- Drives the hollow input shaft of the reducer in a robot's base. Cables pass through the shaft.
- Belt: HTD, 5 mm pitch, 9 mm wide, from a 24-tooth motor pulley, whose one rim lies on the side of this shaft's free end. This pulley must turn 1.5 times slower.
- Shaft: 38 mm outside, with a 5 mm wide key that stands out 2 mm. From the shaft's free end, 22 mm are free up to the reducer's hub.
- Reducer and pulley are lowered together through a 66 mm hole in the base.
- Torque 1.9 N m in steady work and 3.4 N m at peak, both ways, at 2,000 rpm.
- Indoors, in a closed base.
- 400 a year.

The ratio asks for 24 x 1.5 = 36 teeth, which makes the pulley 56.2 mm across the tips. At 3.4 N m the belt pulls with 3.4 / 0.0286 = 119 N, which aluminium carries easily. I turn it from 6061, mill the grooves and broach the keyway.

The toothed part is 11 mm wide for the 9 mm belt. One rim, 61 mm across and 1 mm thick, keeps the belt from the hub, and it still passes the 66 mm hole. A second rim is left out, so the belt slips on from the free end; the motor pulley's rim keeps it from running off there.

The hub is 52 mm across and 8 mm long. An M4 set screw in it bears on the key, so it can't mark the shaft; there are 4.7 mm of metal over the keyway for its thread. The whole pulley is 20 mm long, within the 22 mm of free shaft.

The model, in FreeCAD:

```python
"""J1 input pulley: z = 0 is the hub's end, toward the reducer; the teeth end at z = 20, at the shaft's free end."""

import math
import FreeCAD as App
import Part
from FreeCAD import Vector

KEY_5 = dict(side=5, out=2)  # DIN 6885 A; out: how far it stands out of its shaft
KEY_ROOM = 0.3
PULLEY_RIM = 1
HTD = dict(line=0.57, groove=3.3, depth=2.2, tip=0.4)

pitch, teeth = 5, 36
bore, hub, hub_length = 38, 52, 8
width = 11
m = 4
edge = 0.3

tip_diameter = round(teeth * pitch / math.pi - 2 * HTD["line"], 2)
rim = hub_length + PULLEY_RIM
end = rim + width


def turned():
    """The stepped outside and the bore, with their free edges broken."""
    hub_r, rim_r = hub / 2, round(tip_diameter + pitch) / 2
    tip_r, bore_r = tip_diameter / 2, bore / 2
    points = [
        (hub_r - edge, 0), (hub_r, edge), (hub_r, hub_length),
        (rim_r - edge, hub_length), (rim_r, hub_length + edge),
        (rim_r, rim - edge), (rim_r - edge, rim), (tip_r, rim),
        (tip_r, end - edge), (tip_r - edge, end),
        (bore_r + edge, end), (bore_r, end - edge),
        (bore_r, edge), (bore_r + edge, 0),
    ]
    profile = Part.makePolygon([Vector(r, 0, z) for r, z in points + points[:1]])
    return Part.Face(profile).revolve(Vector(0, 0, 0), Vector(0, 0, 1), 360)


def groove_points():
    """Half of an HTD groove on the x axis: where the tip's round begins, its centre, and the centre of the groove's bottom."""
    r = tip_diameter / 2 + 0.02
    side = HTD["groove"] / 2 + HTD["tip"]
    centre = Vector(math.sqrt((r - HTD["tip"]) ** 2 - side ** 2), side, 0)
    tip = centre * (r / centre.Length)
    return tip, centre, Vector(r - HTD["depth"] + HTD["groove"] / 2, 0, 0)


def groove_outline(z):
    (tip, centre, bottom), half = groove_points(), HTD["groove"] / 2
    middle = (math.atan2(centre.y, centre.x) - math.pi / 2) / 2
    on_round = centre + Vector(math.cos(middle), math.sin(middle), 0) * HTD["tip"]

    def flank(side):
        """From the groove's bottom to the x axis, outside the teeth."""
        flank_end = Vector(centre.x, side * half, z)
        tip_end = Vector(tip.x, side * tip.y, z)
        return [
            Part.LineSegment(Vector(bottom.x, side * half, z), flank_end).toShape(),
            Part.Arc(flank_end, Vector(on_round.x, side * on_round.y, z), tip_end).toShape(),
            Part.LineSegment(tip_end, Vector(tip.x + 1, 0, z)).toShape(),
        ]

    arc = Part.Arc(Vector(bottom.x, -half, z), Vector(bottom.x - half, 0, z), Vector(bottom.x, half, z)).toShape()
    return Part.Face(Part.Wire(flank(1) + flank(-1)[::-1] + [arc]))


groove = groove_outline(rim).extrude(Vector(0, 0, width))
grooves = [groove.rotated(Vector(0, 0, 0), Vector(0, 0, 1), i * 360 / teeth) for i in range(teeth)]

wheel = turned().cut(grooves)
wheel = wheel.cut(Part.makeCylinder(m / 2, hub, Vector(0, 0, hub_length / 2), Vector(1, 0, 0)))

# Toward +x: the keyway through the hub
keyway = Part.makeBox(bore / 2 + KEY_5["out"] + KEY_ROOM, KEY_5["side"], end, Vector(0, -KEY_5["side"] / 2, 0))
wheel = wheel.cut(keyway)

result = wheel.removeSplitter()
Part.show(result)
```
